On a spot welding gun, the fixed arm carries weld current at a few volts and is clamped between two metal blocks that must stay dead. One of these parts goes on each side of the arm; 600 are needed a year.

Four bolts pull the stack together with 40 kN each. They stand 58 mm apart across and 46 mm apart in height, inside insulating sleeves 20 mm in diameter that locate the arm and carry its side loads. From the outer bolts, the block's edge lies 18 mm to the left, 22 mm above and 60 mm below, and the arm's edge 14 mm to the right. To the left, above and below, the arm runs on past the block. Metal spacers, 16 mm across, stand 35 mm to the right of the right-hand bolts. Spatter and some damp get in.

This plate has to stop a few volts, so squeeze matters more than electrical strength. Phenolic laminate takes high pressure across its layers and hardly creeps. I rout it from 3 mm sheet.

The plate is 94 × 128 mm. On the left it ends flush with the block. On the right it stands 4 mm past the arm's edge, so spatter has to bridge a step there, and it stays 9 mm away from the metal spacers. The pressed area is about 10,200 mm², and 160 kN on it gives 16 MPa on average. The bolts sit high on the plate, so the squeeze runs from about 30 MPa at the top edge to almost none at the bottom, where the plate only has to fill the gap. Even 30 MPa is low for this material flatwise.

At top and bottom too it ends flush with the block: 22 mm above the upper bolts and 60 mm below the lower ones. With an even 20 mm above and below the bolts, it would end 40 mm above the block's lower edge and 2 mm below its upper one. That would leave open slots 3 mm wide between the live arm and the block, and spatter that lodges there makes the block live.

The four holes are 20.4 mm, 0.4 mm over the sleeves. The plate therefore never carries the arm's side load, which would crack its edges. The corners are square like the block's. Rounding them to 6 mm would leave the block bare, 2.5 mm deep across each left-hand corner and 0.3 mm at the arm's edge on the right.

CAD program (CadQuery, mm):

```python
"""Arm insulator. x points right and y up; the origin lies off the plate, 272 mm left of the left-hand bolts and 190 mm above the upper ones."""

import cadquery as cq


def grid(us, vs):
    return [(u, v) for u in us for v in vs]


SLEEVE = (20, 90)
ARM_BOLTS = grid((272, 330), (-190, -236))
INSULATOR_T = 3


def bolt_plate(bolts, margin, thickness, hole=SLEEVE[0] + 0.4):
    """margin: from the outer bolts to the edges at the sides, below and, where it differs, above."""
    (u0, v0), (u1, v1) = map(min, zip(*bolts)), map(max, zip(*bolts))
    width, height = u1 - u0 + 2 * margin[0], v1 - v0 + margin[1] + margin[-1]
    return (
        cq.Workplane("XY")
        .box(width, height, thickness, centered=False)
        .translate((u0 - margin[0], v0 - margin[1], 0))
        .cut(cq.Workplane("XY").pushPoints(bolts).circle(hole / 2).extrude(thickness))
    )


def make_arm_insulator():
    return bolt_plate(ARM_BOLTS, (18, 60, 22), INSULATOR_T)  # flush with the block at the left, below and above


result = make_arm_insulator()
```
